This is the magnetic core of a 1000/5 A measuring transformer; a busbar through its middle is the single primary turn.

Requirements, measured from the window's centre:
- 199 secondary turns, 0.25 ohm hot, feeding a burden of 0.6 ohm at 5 A.
- Class 0.5, so a low magnetising current. Security factor under 5 at 50 and 60 Hz.
- Insulation and winding add 3.5 mm on every face.
- The busbar window is 127 wide and 105 high; keep 7 mm or more between it and the finished winding.
- Ribs in the case leave an opening 168.2 wide and 170.2 high for the wound core.
- The case is 54 deep inside. Foam pads 5 thick lie on both sides, centred at x = ±78, y = ±64, and must be squeezed 25 to 50% by the core's corners.
- 6,000 a year.

A low magnetising current calls for a closed path with no air gap, along the grain of the steel. I wind 0.3 mm grain-oriented strip on a rectangular mandrel, weld its end, then anneal it to remove the bending strain, and varnish it.

Sixteen wraps of 40 mm strip give 4.8 x 40 = 192 mm². The secondary must supply 5 x 0.85 = 4.25 V, so the flux density is 4.25 / (4.44 x 50 x 199 x 0.000192) = 0.50 T. With saturation near 1.9 T the security factor is 3.8 at 50 Hz and 4.6 at 60 Hz; 18 wraps would pass 5.

The inside is 150 x 152 mm, which keeps the winding 8 mm from the busbar window at the sides and puts the corners over the pads. Inside corners have an 8 mm radius, so the strip bends round them without a crease. Wound, the core is 47 mm thick and squeezes each pad to 3.5 mm, or 30%.

CAD program (build123d, mm):

```python
"""Core."""

from build123d import *

CORE_W, CORE_H, CORE_R, BUILD, STRIP = 150, 152, 8, 4.8, 40  # inside sizes and section
WIRE = 1.5
cover = 0

with BuildPart() as part:
    with BuildSketch():
        RectangleRounded(CORE_W + 2 * (BUILD + cover), CORE_H + 2 * (BUILD + cover), CORE_R + BUILD + cover)
        RectangleRounded(CORE_W - 2 * cover, CORE_H - 2 * cover, CORE_R - cover, mode=Mode.SUBTRACT)
    extrude(amount=STRIP / 2 + cover, both=True)
    if cover:
        fillet(part.faces().filter_by(Plane.XY).edges(), min(cover, WIRE))  # only for a core with winding on it; here cover is 0 and the edges stay square

result = part.part
```
